This gear drives the output of a winch servo and shares the hardest tooth load with it. Zero height is the underside of its wheel; all sizes in mm.

- Axle: fixed steel pin, 1.0 across. Thrust faces at -0.05 and 6.65.
- Driven by: 9 teeth, module 0.3, pressure angle 22.5°, shift +0.45 module, from -0.55 to 2.45, axis 6.0 away. Ratio 31 : 9. The wheel of that gear, 10.06 across, turns below this one, its top at -0.55.
- Drives: 23 teeth, module 0.4, 25°, shift -0.3, from 2.55 to 6.55, about the same axis 6.0 away. Ratio 23 : 7.
- Room across the case: 10.5.
- Load: 49 mN m at stall, 427 rpm free.

It runs greased in damp air from 0 to 50 °C. Build rate is 100,000 a year.

The small pinion decides the material. At stall it passes 49 mN m at 1.4 mm radius, about 35 N before friction, and its roots see an estimated 74 MPa. Plain nylon would not last, while PA6 with 30% glass bears about 110 MPa when damp.

The pinion has 7 teeth of module 0.4, shifted outward by 0.3 module to thicken them. It is moulded in one with the wheel and rises to 6.6, so the output's teeth are covered over their full 4.0 mm width and 0.05 mm of play is left at each end.

The wheel has 31 teeth, is 9.7 mm across and 2.2 mm thick. It fits the 10.5 mm room and stays 0.35 below the output wheel. The bore is 1.04 mm. Three wells, 0.3 mm deep in the underside, sink the gate stubs away from the wheel below.

CAD program (CadQuery, mm):

```python
"""Third gear."""

from math import acos, cos, pi, radians, sin, tan
import cadquery as cq

BORE_CHAMFER = 0.1
DECK_TOP = 15.2


class Stage:
    def __init__(self, module, pinion, wheel, face, pressure_angle, shift, tips, feet):
        self.module = module
        self.pinion = pinion
        self.wheel = wheel
        self.face = face
        self.pressure_angle = pressure_angle
        self.shift = shift  # in modules; it thickens the pinion's teeth and thins the wheel's
        self.tips = tips  # diameters of pinion and wheel
        self.feet = feet  # diameters at which their flanks run into the round roots


STAGE_1 = Stage(0.2, 9, 48, 0.8, 20, 0.5, (2.35, 9.86), (1.65, 9.22))
STAGE_2 = Stage(0.25, 9, 39, 1.2, 20, 0.5, (2.94, 10.06), (2.08, 9.29))
STAGE_3 = Stage(0.3, 9, 31, 2.2, 22.5, 0.45, (3.5, 9.7), (2.47, 8.75))
STAGE_4 = Stage(0.4, 7, 23, 4.0, 25, 0.3, (3.73, 9.84), (2.43, 8.55))
BACKLASH = 0.14  # in modules
DECK_GAP, FIRST_GAP, SECOND_GAP, THIRD_GAP = 0.35, 0.45, 0.55, 0.35  # over the deck and over each wheel
END_PLAY = 0.05
FIRST_Z = DECK_TOP + DECK_GAP  # underside of each wheel
SECOND_Z = FIRST_Z + STAGE_1.face + FIRST_GAP
THIRD_Z = SECOND_Z + STAGE_2.face + SECOND_GAP
OUTPUT_Z = THIRD_Z + STAGE_3.face + THIRD_GAP
THIRD_TOP = OUTPUT_Z + STAGE_4.face + END_PLAY
GATES, GATE_CIRCLE, WELL_D, WELL_DEPTH = 3, 6.2, 1.2, 0.3  # wells under each wheel sink the stubs of its gates
RUNNING_PLAY = 0.04
PIN_D = 1.0
PIN_BORE = PIN_D + RUNNING_PLAY


def polar(radius, angle):
    return radius * cos(angle), radius * sin(angle)


def involute_teeth(stage, count, shift, tip_d, foot_d, first_tooth):
    """A spur gear's outline, each root one arc that is tangent to both flanks; first_tooth is the angle at which one tooth stands."""
    pressure = radians(stage.pressure_angle)
    base_r, tip_r, foot_r = stage.module * count / 2 * cos(pressure), tip_d / 2, foot_d / 2
    start_r = max(base_r, foot_r)

    def slope(r):
        return acos(min(base_r / r, 1))

    def half_angle(r):
        return (pi / 2 + 2 * shift * tan(pressure) - BACKLASH / 2) / count + tan(pressure) - pressure - tan(slope(r)) + slope(r)

    radii = [start_r + (tip_r - start_r) * (k / 4) ** 1.5 for k in range(5)]
    step, foot = 2 * pi / count, half_angle(start_r)
    outline = cq.Workplane("XY").moveTo(*polar(foot_r, radians(first_tooth) - foot))
    for k in range(count):
        middle = radians(first_tooth) + k * step
        if start_r > foot_r:
            outline = outline.lineTo(*polar(start_r, middle - foot))
        outline = (
            outline.spline(
                [polar(r, middle - half_angle(r)) for r in radii],
                tangents=[polar(1, middle - half_angle(r) + slope(r)) for r in (start_r, tip_r)],
            )
            .threePointArc(polar(tip_r, middle), polar(tip_r, middle + half_angle(tip_r)))
            .spline(
                [polar(r, middle + half_angle(r)) for r in reversed(radii)],
                tangents=[polar(-1, middle + half_angle(r) - slope(r)) for r in (tip_r, start_r)],
            )
        )
        if start_r > foot_r:
            outline = outline.lineTo(*polar(foot_r, middle + foot))
        outline = outline.tangentArcPoint(polar(foot_r, middle + step - foot), relative=False)
    return outline.close()


def pinion_teeth(stage, toward):
    """A tooth points toward the wheel."""
    return involute_teeth(stage, stage.pinion, stage.shift, stage.tips[0], stage.feet[0], toward)


def wheel_teeth(stage, toward):
    """A gap points toward the pinion."""
    return involute_teeth(stage, stage.wheel, -stage.shift, stage.tips[1], stage.feet[1], toward + 180 / stage.wheel)


driven = STAGE_3
from_angle = 0
driving = STAGE_4
to_angle = 0
height = THIRD_TOP - THIRD_Z
bore = PIN_BORE

wells = cq.Workplane("XY").polarArray(GATE_CIRCLE / 2, 0, 360, GATES).circle(WELL_D / 2).extrude(WELL_DEPTH)

result = (
    wheel_teeth(driven, from_angle)
    .extrude(driven.face)
    .union(pinion_teeth(driving, to_angle).extrude(height))
    .cut(cq.Workplane("XY").circle(bore / 2).extrude(height))
    .edges(cq.selectors.NearestToPointSelector((0, 0, 0)))
    .chamfer(BORE_CHAMFER)
    .cut(wells)
)
```
